The patient's left shoe stands on the footplate of a walking exoskeleton and needs holding down over the instep. This is the long flap that does it; a toothed strap from the plate's outer side pulls it tight. Datum: ankle axis at the middle of the foot, x forward, y outward, z up (mm).

- Footplate: top at z=−86, edges at y=±55. M4 screws at x=72 and 114, y=−33, under a clamp strip 60 × 14 mm.
- Ratchet for the toothed strap: one M4 screw at (51, 31.2, 22.8), on a face that slopes down outward at 45°, with a 12 mm washer inside.
- Shoe: up to 90 mm wide, instep up to z=35.
- It must fold back to let the shoe in, and bear a 100 N pull.
- 80 a year.

The flap must fold away at every fitting and still spread the ratchet's pull, so I cut it from 3 mm fabric. It is stiff enough to keep its shape over a shoe and needs no mould.

Its foot lies on the plate, folded inward under the shoe, and two punched 4.5 mm holes take the clamp screws. It is 74 mm wide there, so the 60 mm strip lies wholly on cloth. From there it rises inside the plate's edge, at y=−49.

On the way up it narrows and leans back. Over the instep it is 56 mm wide, from x=36 to 92, which spreads the pull across the shoe. At the tip it is 34 mm wide, enough for the ratchet and its washer.

One hole at the tip takes the ratchet's screw. The corners at both ends are rounded by 4 mm.

CAD program (CadQuery, mm):

```python
"""Binding L."""

import math
import cadquery as cq

X = cq.Vector(1, 0, 0)
STRIP_PITCH = 42
STRIP_T = 3
PLATE = (-94, 8)
BINDING_X, BINDING_Y = 93, 33
BINDING_T = 3
# y, z, bend radius, and the width from x to x
BINDING = [(-42.5, 11.5, 0, 36, 70), (-14, 40, 20, 36, 92), (14, 40, 20, 36, 92), (49, 5, 25, 36, 104), (49, -84.5, 6, 56, 130), (24, -84.5, 0, 56, 130)]
LADDER_X = (41 + 61) / 2
CLEAR = {2.5: 2.9, 3: 3.4, 4: 4.5, 5: 5.5, 6: 6.6, 8: 9}
PLATE_TOP = sum(PLATE)


def corner(before, point, after, radius):
    """Start, middle and end of the arc that rounds a corner."""
    a, b = (before - point).normalized(), (after - point).normalized()
    half = math.acos(a.dot(b)) / 2
    reach = radius / math.tan(half)
    return point + a * reach, point + (a + b).normalized() * (radius / math.sin(half) - radius), point + b * reach


def flat(start, end, first, last, end_radius=0):
    """A straight stretch of the band, between its widths at start and end."""
    way, length = (end - start).normalized(), (end - start).Length
    across = way.cross(X)
    body = (
        cq.Workplane(cq.Plane(start - across * (BINDING_T / 2), way, across))
        .polyline([(0, first[0]), (length, last[0]), (length, last[1]), (0, first[1])])
        .close()
        .extrude(BINDING_T)
    )
    if end_radius:
        # both free ends of the band face -y
        body = body.faces("<Y").edges(cq.selectors.ParallelDirSelector(across)).fillet(end_radius)
    return body


def bend(arc, radius, width):
    """A bend of the band, of constant width."""
    start, middle, end = arc
    centre = middle + ((start + end) / 2 - middle).normalized() * radius
    inner, outer = [
        [(q.y, q.z) for q in (centre + (p - centre) * (r / radius) for p in arc)]
        for r in (radius - BINDING_T / 2, radius + BINDING_T / 2)
    ]
    return (
        cq.Workplane("YZ", origin=(width[0], 0, 0))
        .moveTo(*inner[0])
        .threePointArc(inner[1], inner[2])
        .lineTo(*outer[2])
        .threePointArc(outer[1], outer[0])
        .close()
        .extrude(width[1] - width[0])
    )


spots = [cq.Vector(0, row[0], row[1]) for row in BINDING]
widths = [row[3:] for row in BINDING]
arcs = [
    (spots[0],),
    *[corner(*spots[k - 1:k + 2], BINDING[k][2]) for k in range(1, len(spots) - 1)],
    (spots[-1],),
]
INSTEP = (arcs[0][-1] + arcs[1][0]) / 2


def make_binding_r():
    """The long flap: it comes over the instep, carries the ratchet, and folds back for the shoe."""
    last = len(arcs) - 2
    binding = flat(arcs[0][-1], arcs[1][0], widths[0], widths[1], 4)
    for k in range(1, last + 1):
        binding = binding.union(bend(arcs[k], BINDING[k][2], widths[k]))
        binding = binding.union(flat(arcs[k][-1], arcs[k + 1][0], widths[k], widths[k + 1], 4 if k == last else 0))

    depth = STRIP_T + BINDING_T
    up = cq.Vector(0, -1, 1).normalized()
    seat = cq.Vector(LADDER_X, INSTEP.y, INSTEP.z) + up * (BINDING_T / 2)
    ratchet_hole = cq.Workplane(cq.Plane(seat, (0, 1, 1), up)).circle(CLEAR[4] / 2).extrude(-depth)
    # The two screws of the clamp strip
    screw_holes = (
        cq.Workplane("XY", origin=(BINDING_X, BINDING_Y, PLATE_TOP + BINDING_T + STRIP_T))
        .pushPoints([(-STRIP_PITCH / 2, 0), (STRIP_PITCH / 2, 0)])
        .circle(CLEAR[4] / 2)
        .extrude(-depth)
    )
    return binding.cut(ratchet_hole).cut(screw_holes)


result = make_binding_r().mirror("XZ")
```
